- Duct round the impeller of a pool cleaner's pump. It lets filtered water in at the foot and sends it out as a straight jet.
- Heights are along the pump's axis, from the flat motor cover it stands on.
- Impeller: 34 mm radius, from 27 to 50 mm including its screw; 2,800 rpm.
- Three bosses on the cover, tops at 11 mm, on a 46 mm radius, 120 degrees apart, with 2.8 mm holes.
- The lid's outlet collar, 35.4 to 38.6 mm radius, comes down on top. Its plane crosses the axis at 126 mm, tilted 13 degrees.
- A filter basket reaches half round the duct, at 53 mm radius, and is open toward the rear.
- Flow about 15 m³/h.
- A 12 mm test finger must not enter at the intake.
- Chlorinated water. 40,000 a year.

The finger sets the intake. I stand the duct on fifteen legs, with windows 23 mm high that end below the impeller. They are 8.6 mm wide at the top and 11.4 mm at the foot, because the mould's core forms them and needs 3.5 degrees a side. Together they open about 15 × 10 × 23 = 3,450 mm², so the water enters at 1.2 m/s.

Polypropylene is enough, since the duct carries little load. The bore narrows slightly up to the vanes with its draft and leaves about 1.2 mm round the blades. The wall is about 2.8 mm up to the vanes and thins to about 2 mm at the outlet.

Twelve vanes near the outlet take out the swirl that the impeller leaves, so more of the jet's push acts along the axis. The top is cut at 13 degrees to meet the lid's collar squarely. Three feet grow out of legs, where they block no window, and take 3.5 mm screws.

The model, in build123d:

```python
"""Flow guide. Duct round the impeller, on fifteen legs, with twelve vanes in its top, which is level when the cleaner stands on the floor.
z runs up the pump's axis, and the motor cover's top, from which the brief gives heights, is at z = 53."""

import math
from build123d import *

SHUT_DRAFT = 3.5  # edges along which the two halves of a mould shut on each other
SMALL_CLEAR = 3.8
HALF_BASE, AXLE_Z = 146, 69.5
MODULE = 2
RING_TEETH, DRIVE_TEETH, BRUSH_TEETH = 52, 12, 16
DRIVE_ANGLE = 160
DRIVE_OFFSET, BRUSH_OFFSET = (MODULE * (RING_TEETH - z) / 2 for z in (DRIVE_TEETH, BRUSH_TEETH))
DRIVE_Y, DRIVE_Z = HALF_BASE + DRIVE_OFFSET * math.cos(math.radians(DRIVE_ANGLE)), AXLE_Z + DRIVE_OFFSET * math.sin(math.radians(DRIVE_ANGLE))
OUTLET_Y = 95
OUTLET_Z = 270
PUMP_LEAN, PUMP_Y = 13, -55
COVER_TOP = 53
IMPELLER_R = 34
GUIDE_FOOT_R, GUIDE_FOOT_Z, GUIDE_VANES = 46, 64, 12


def point(axis, u, v, at):
    """The point (u, v) of a sketch that lies square to the axis: (y, z) for x, (x, z) for y, (x, y) for z."""
    return Vector({"x": (at, u, v), "y": (u, at, v), "z": (u, v, at)}[axis])


def slope(degrees):
    return math.tan(math.radians(degrees))


def mirrored(half):
    """An outline from its half on the plus side."""
    return [*half, *[(-p[0], *p[1:]) for p in half[::-1] if p[0]]]


def rectangle(u0, u1, v0, v1, radius=0):
    return [(u0, v0, radius), (u1, v0, radius), (u1, v1, radius), (u0, v1, radius)]


def inset(points, by):
    """The outline moved inward; a third number is a corner's radius."""
    flat = [Vector(p[:2]) for p in points]
    hand = math.copysign(1, sum(a.cross(b).Z for a, b in zip(flat, flat[1:] + flat[:1])))
    moved = []
    for before, here, after, given in zip(flat[-1:] + flat, flat, flat[1:] + flat[:1], points):
        a, b = (here - before).normalized(), (after - here).normalized()
        shift = Vector(-a.Y - b.Y, a.X + b.X) * (hand * by / (1 + a.dot(b)))
        radius = given[2] if len(given) > 2 else 0
        moved.append((here.X + shift.X, here.Y + shift.Y, radius and max(radius - by * math.copysign(1, hand * a.cross(b).Z), 0.4)))
    return moved


def outline(axis, points, at):
    """A closed wire through the points, with their corner radii."""
    flat, corners = [point(axis, *p[:2], at) for p in points], []
    for before, here, after, given in zip(flat[-1:] + flat, flat, flat[1:] + flat[:1], points):
        radius = given[2] if len(given) > 2 else 0
        a, b = (before - here).normalized(), (after - here).normalized()
        half = math.radians(a.get_angle(b)) / 2
        corners.append([here + a * (radius / math.tan(half)), here + (a + b).normalized() * (radius / math.sin(half) - radius), here + b * (radius / math.tan(half))] if radius else [here])
    edges = []
    for corner, following in zip(corners, corners[1:] + corners[:1]):
        edges += [Edge.make_three_point_arc(*corner)] if len(corner) == 3 else []
        edges.append(Edge.make_line(corner[-1], following[0]))
    return Wire(edges)


def stack(axis, *levels):
    """A ruled loft through (place, outline) pairs."""
    return Solid.make_loft([outline(axis, points, at) for at, points in levels], ruled=True)


def prism(axis, points, start, end, draft=0):
    """An outline extruded from start to end; draft narrows it on the way."""
    if draft:
        return stack(axis, (start, points), (end, inset(points, abs(end - start) * slope(draft))))
    return Solid.extrude(Face(outline(axis, points, start)), point(axis, 0, 0, end - start))


def pin(axis, centre, start, end, d, draft=0):
    """A round boss or hole, d across at its start; draft narrows it on the way."""
    plane, length = Plane(point(axis, *centre, start), z_dir=point(axis, 0, 0, end - start)), abs(end - start)
    return Solid.make_cone(d / 2, d / 2 - length * slope(draft), length, plane) if draft else Solid.make_cylinder(d / 2, length, plane)


def turned(points):
    """A section (r, z) revolved about z."""
    return Solid.revolve(Face(outline("y", points, 0)), 360, Axis.Z)


def around(solid, count, first=0):
    return [solid.rotate(Axis.Z, first + 360 * k / count) for k in range(count)]


BLOCK = Location((0, DRIVE_Y, DRIVE_Z), (-PUMP_LEAN, 0, 0))
GUIDE_MOUTH, GUIDE_THROAT = 76, 158


def guide_windows(reach):
    """The intake between the legs, too narrow for a finger."""
    return around(prism("x", mirrored([(4.3 + (GUIDE_MOUTH - COVER_TOP + 1) * slope(SHUT_DRAFT), COVER_TOP - 1), (4.3, GUIDE_MOUTH, 2)]), 30, reach), 15, 102)


level = (BLOCK * Location((0, PUMP_Y, 0))).inverse() * Location((0, OUTLET_Y, OUTLET_Z))
top = level.position.Z
with BuildPart() as guide:
    add(turned([(IMPELLER_R + 1.6, COVER_TOP), (38.4, COVER_TOP), (38.1, GUIDE_MOUTH + 1), (37, top + 10), (35.1, top + 10), (34.5, GUIDE_THROAT)]))
    add(guide_windows(45), mode=Mode.SUBTRACT)
    half = [(37, 2.3), (39.5, 2.3), (42, 4.5), (GUIDE_FOOT_R + 4.5, 4.5, 3)]
    foot = prism("z", [*half, *[(u, -v, *r) for u, v, *r in half[::-1]]], GUIDE_FOOT_Z, GUIDE_FOOT_Z + 2.5)
    add(around(foot, 3, 90))
    add(around(pin("z", (GUIDE_FOOT_R, 0), GUIDE_FOOT_Z - 1, GUIDE_FOOT_Z + 4, SMALL_CLEAR), 3, 90), mode=Mode.SUBTRACT)
    vane = stack("z", (GUIDE_THROAT, rectangle(3, 35.8, -1, 1)), (top + 10, rectangle(3, 35.8, -0.6, 0.6))) & prism("y", [(3, GUIDE_THROAT), (36, GUIDE_THROAT), (36, top + 1), (22, top - 3, 20), (3, top - 9)], -2, 2)
    add(around(vane, GUIDE_VANES, 15))
    add(turned([(0, top - 10), (2.2, top - 10), (2.4, GUIDE_THROAT), (4.8, GUIDE_THROAT), (4.6, top - 8.5), (3, top - 7.5), (0, top - 7.5)]))
    add(Solid.make_cylinder(60, 40).moved(level), mode=Mode.SUBTRACT)

result = guide.part
```
